This part carries the motor of a bench grinder and houses its wiring. The motor is a steel barrel, 135 mm across and 78 long, its axis 136 mm above the bench. Two M8 studs, 50 mm apart along its underside, point down 16 mm, and its leads leave 27 mm right of the middle and 23 mm behind it. The front takes an oval switch plate, 77 x 43 mm, on two M5 screws 58 mm apart, with a switch 28.5 x 22 mm and 29 mm deep; the back takes a 7 mm cord, whose bend guard fits a 12 mm hole, and its clamp on two M4 screws 24 mm apart. An M4 earth screw goes inside. A 1 mm plate and four 11 mm rubber feet on M4 screws close the underside. Owners pull it down with two M8 bolts at 10 N m. Wheel guards begin 110.5 mm either side of the middle. We need 50,000 a year.

With this many fixing points and 50,000 a year, I die-cast it in A380 aluminium with even 2.5 mm walls, then drill, tap and powder coat it. The outer walls lean 17 to 22°, so they leave the die freely; only the switch window needs a slide. The top is a cradle of 67.5 mm radius that fits the barrel, thickened to 4 mm where the stud nuts pull.

Low ledges, 25 mm above the bench, take feet and bench bolts on a 186 x 154 mm footprint. A bench bolt at 10 N m pulls with about 10 / (0.2 × 0.008) = 6.2 kN, which would bend a 2.5 mm ledge between its feet. So a 16 mm post under each bolt hole ends 0.5 mm above the bench: the rubber gives, then the post lands. Its end has 95 mm² of metal, so it sees 65 MPa; the casting bears that, but a wooden bench will dent. The cord clamp's two bosses are webbed to the rear wall.

The part in CadQuery (millimetres):

```python
"""Base."""

from math import cos, radians, sin, tan
import cadquery as cq

AXIS_Z = 136
BASE_W, BASE_D, BASE_Z, BASE_TOP, BASE_WALL, BASE_ROUND = 186, 154, 8, 79, 2.5, 5
FACE_LEAN, SIDE_LEAN, TOWER_LEAN, SIDE_R = 20, 22, 17, 900
LEDGE_Z, LEDGE_ROUND, TOWER_W, TOWER_ROUND = 25, 6, 120, 14
NOTCH_W, NOTCH_H = 76, 4
BENCH_PITCH, BENCH_HOLE = 150, 10  # in use it is bolted to the bench
POST_D = 16
POST_Z = 0.5
FOOT_PITCH = (146, 118)
FOOT_H = 11
EARTH_AT = (69, 31)
EARTH_Z = 19
PLATE_T = 1
MOUNT_PITCH = 50
MOUNT_Z = 64.5
MOUNT_HOLE = 10
LEAD_X = 27
LEAD_ANGLE = 20
LEAD_WINDOW = 19
BOSS_DRAFT, CAST_FILLET = 2.5, 0.8  # inside the castings
PANEL_Z = 48
PANEL_PITCH = 58
SWITCH_WINDOW = (33, 24)
CORD_Z = 36
CORD_HOLE = 12
GRIP_Y = 54
GRIP_Z = 38
GRIP_PITCH = 24
GRIP_TAP = 12
SHELL_D = 135


def tan_deg(angle):
    return tan(radians(angle))


def polar(radius, angle):
    return radius * cos(radians(angle)), radius * sin(radians(angle))


def turned(points):
    """A solid of revolution about Z, from (radius, z) corners."""
    return cq.Workplane("XZ").polyline(points).close().revolve(360, (0, 0, 0), (0, 1, 0))


def cone(r1, r2, height):
    return cq.Workplane(obj=cq.Solid.makeCone(r1, r2, height))


def boss(d, height, draft=BOSS_DRAFT):
    """A cast boss that stands on its small end."""
    return cone(d / 2, d / 2 + height * tan_deg(draft), height)


def sloped_face(z, side):
    """The base's front (-1) or rear (1) face at height z."""
    y, up = polar(1, FACE_LEAN)
    return cq.Plane(
        origin=(0, side * (BASE_D / 2 - (z - BASE_Z) * tan_deg(FACE_LEAN)), z),
        xDir=(-side, 0, 0),
        normal=(0, side * y, up),
    )


PANEL, REAR = sloped_face(PANEL_Z, -1), sloped_face(CORD_Z, 1)
FEET = [(x * FOOT_PITCH[0] / 2, y * FOOT_PITCH[1] / 2) for x in (-1, 1) for y in (-1, 1)]
BENCH_HOLES = [(x * BENCH_PITCH / 2, 0) for x in (-1, 1)]
GRIP_SCREWS = [(x * GRIP_PITCH / 2, GRIP_Y) for x in (-1, 1)]
PLATE_TOP = FOOT_H + PLATE_T


def base_body(inset):
    """The base's outside, or with an inset its hollow."""
    rise = BASE_TOP - BASE_Z
    half_d = BASE_D / 2 - inset / cos(radians(FACE_LEAN))
    tower = TOWER_W / 2 - inset * tan_deg(45 - TOWER_LEAN / 2)
    side = SIDE_R - inset / cos(radians(SIDE_LEAN))
    ledge, top = LEDGE_Z - inset, BASE_TOP - inset

    right = [(BASE_W, BASE_Z), (BASE_W, ledge), (tower, ledge), (tower - (top - ledge) * tan_deg(TOWER_LEAN), top)]
    left = [(-x, z) for x, z in reversed(right)]
    body = (
        cq.Workplane("XZ")
        .polyline(right + left)
        .close()
        .extrude(BASE_D, both=True)
        .edges("|Y and >Z")
        .fillet(TOWER_ROUND - inset)
        .edges("|Y")
        .filter(lambda e: abs(abs(e.Center().x) - tower) < 0.01)
        .fillet(3 + inset)
    )

    half_top = half_d - (rise + 1) * tan_deg(FACE_LEAN)
    body = body.intersect(
        cq.Workplane("YZ")
        .polyline([(-half_d, BASE_Z), (half_d, BASE_Z), (half_top, BASE_TOP + 1), (-half_top, BASE_TOP + 1)])
        .close()
        .extrude(BASE_W, both=True)
    )
    for way in (1, -1):
        body = body.intersect(
            cone(side, side - (rise + 1) * tan_deg(SIDE_LEAN), rise + 1)
            .rotate((0, 0, 0), (0, 0, 1), 90)
            .translate((way * (BASE_W / 2 - SIDE_R), 0, BASE_Z))
        )

    body = (
        body.edges("%CIRCLE")
        .filter(lambda e: e.radius() > BASE_W and e.Center().z > BASE_Z + 1)
        .fillet(LEDGE_ROUND - inset)
    )
    body = (
        body.faces("<Y or >Y")
        .edges()
        .filter(lambda e: e.Center().z > BASE_Z + 0.1)
        .fillet(BASE_ROUND - inset)
    )

    shell_r = SHELL_D / 2 + inset
    body = body.cut(cq.Workplane("YZ").center(0, AXIS_Z).circle(shell_r).extrude(BASE_W / 2, both=True))
    return (
        body.faces(cq.selectors.NearestToPointSelector((0, 0, AXIS_Z - shell_r)))
        .edges()
        .fillet(CAST_FILLET)
    )


def base_openings():
    """What the die's core forms through the walls: skirt notches, bench holes and the window for the leads."""
    low = NOTCH_W / 2 + 1
    high = low - NOTCH_H / tan_deg(75)
    openings = (
        cq.Workplane("XZ")
        .polyline([(-low, BASE_Z), (low, BASE_Z), (high, BASE_Z + NOTCH_H), (-high, BASE_Z + NOTCH_H)])
        .close()
        .extrude(BASE_D / 2 + 2, both=True)
        .cut(cq.Workplane("XY").box(BASE_W, BASE_D - 20, BASE_TOP))
    )
    for x, y in BENCH_HOLES:
        openings = openings.union(
            cone(BENCH_HOLE / 2 + 0.8, BENCH_HOLE / 2, LEDGE_Z - POST_Z).translate((x, y, POST_Z))
        )
    return openings.union(
        cone(LEAD_WINDOW / 2 + 0.5, LEAD_WINDOW / 2 - 0.5, BASE_TOP - MOUNT_Z)
        .translate((LEAD_X, polar(SHELL_D / 2 + 1, LEAD_ANGLE)[1], MOUNT_Z))
    )


def switch_window(length):
    """What the die's slide forms through the front wall."""
    outside = cq.Workplane(PANEL).workplane(offset=-BASE_WALL - 1).rect(BASE_W, BASE_D).extrude(2 * length)
    return (
        cq.Workplane("XZ")
        .workplane(offset=-PANEL.origin.y - 10)
        .center(0, PANEL_Z - 0.5)
        .placeSketch(cq.Sketch().rect(*SWITCH_WINDOW).vertices().fillet(2))
        .extrude(length, taper=-3)
        .intersect(outside)
    )


def base_casting():
    hollow = base_body(BASE_WALL)
    under_ledge = LEDGE_Z - BASE_WALL / 2
    for places, d, z in ((FEET, 8.5, PLATE_TOP), (BENCH_HOLES, POST_D, POST_Z), ([EARTH_AT], 9, EARTH_Z)):
        for x, y in places:
            hollow = hollow.cut(boss(d, under_ledge - z).translate((x, y, z)))

        # where the bosses meet the underside of the ledge
        reach = d / 2 + 2
        hollow = (
            hollow.edges("not %LINE")
            .filter(
                lambda e: LEDGE_Z - 2 * BASE_WALL < e.Center().z < LEDGE_Z
                and any(abs(e.Center().x - x) < reach and abs(e.Center().y - y) < reach for x, y in places)
            )
            .fillet(CAST_FILLET)
        )

    for x, y in GRIP_SCREWS:  # bosses for the cord clamp, each webbed to the rear wall
        hollow = hollow.cut(boss(8, BASE_TOP - GRIP_Z, 1.5).translate((x, y, GRIP_Z)))
        web = (
            cq.Workplane("XY", origin=(x, (GRIP_Y + BASE_D / 2) / 2, GRIP_Z))
            .rect(BASE_WALL, BASE_D / 2 - GRIP_Y)
            .extrude(BASE_TOP - GRIP_Z, taper=-BOSS_DRAFT)
        )
        hollow = hollow.cut(web)
    for way in (1, -1):
        hollow = hollow.cut(boss(18, 3, 10).translate((way * MOUNT_PITCH / 2, 0, MOUNT_Z)))
        # pads behind the switch plate's screws
        hollow = hollow.cut(boss(9, 20).translate((way * PANEL_PITCH / 2, PANEL.origin.y + 2.5, PANEL_Z - 6)))

    casting = base_body(0).cut(hollow)
    for x, y in BENCH_HOLES:
        casting = casting.union(boss(POST_D, BASE_Z - POST_Z).translate((x, y, POST_Z)))
    return casting.cut(base_openings()).cut(switch_window(20))


base = (
    base_casting()
    .copyWorkplane(cq.Workplane("XY", origin=(0, 0, LEDGE_Z)))
    .pushPoints([*FEET, EARTH_AT])
    .hole(4, LEDGE_Z)
    .copyWorkplane(cq.Workplane("XY", origin=(0, 0, MOUNT_Z + 10)))
    .rarray(MOUNT_PITCH, 1, 2, 1)
    .hole(MOUNT_HOLE, 20)
    .copyWorkplane(cq.Workplane(PANEL))
    .rarray(PANEL_PITCH, 1, 2, 1)
    .hole(5, 12)
    .copyWorkplane(cq.Workplane(REAR))
    .hole(CORD_HOLE, 5)
)
for x, y in GRIP_SCREWS:
    tap = turned([(0, 0), (4 / 2, 0), (4 / 2, GRIP_TAP), (3.3 / 2, GRIP_TAP), (3.3 / 2, GRIP_TAP + 2), (0, GRIP_TAP + 3)])
    base = base.cut(tap.translate((x, y, GRIP_Z)))

result = base
```
